Please design the hinge pin for the prize flap of a coin-operated game, 300 a year.

The flap hangs between two sheet walls. From the middle of the bin, the walls' inner faces are at ±80 mm and their outer faces are 162.5 mm apart. Each wall has a 4.4 mm hole. The flap's top edge is curled to a 4.4 mm bore, 158 mm long. It swings through almost 90° at every win, without oil, and hands touch it all day.

The pin goes in from one side once the flap is in place, and must not wander out during weekly van trips. Outside one wall there is 20 mm of room; outside the other there is over 280 mm, and the pin goes in from there. Players may tug at the flap with 50 N, perhaps all at one end.

A 4 mm rod leaves 0.4 mm of play in the holes and in the curl, enough for the flap to fall shut by its own weight. The tug acts close to the wall: 50 N on a lever of about 1.6 mm gives 80 N mm, and over π × 4³/32 = 6.3 mm³ that is 13 MPa. Strength doesn't set the size.

I take 303 stainless bar, because damp hands and rubbing would soon wear through a plating, and it turns well.

A head would hold only one end, so both ends get a groove for a clip, 3.2 mm in diameter and 0.7 mm wide. The grooves' inner flanks are 163.8 mm apart, 1.3 mm more than the walls, so the clips never pinch the sheet. The rod is 167.8 mm long, with 0.3 mm chamfers that lead it through the holes.

CAD program (OpenSCAD, mm):

```openscad
// Flap rod.

$fn = 96;

GA18 = 1.21;
BIN_Y = [-214, -54];
FLAP_ROD_D = 4;

CLIP_GROOVE = [3.2, 0.7];
FLAP_CLIP = (BIN_Y[1] - BIN_Y[0]) / 2 + GA18 + 0.7;  // inner flank of each groove

r = FLAP_ROD_D / 2;
end = FLAP_CLIP + 2;
root = CLIP_GROOVE[0] / 2;
far = FLAP_CLIP + CLIP_GROOVE[1];

half = [
    [r, FLAP_CLIP], [root, FLAP_CLIP], [root, far], [r, far],
    [r, end - 0.3], [r - 0.3, end], [0, end]
];

rotate_extrude()
    polygon(concat(
        half,
        [for (i = [len(half) - 1 : -1 : 0]) [half[i][0], -half[i][1]]]
    ));
```
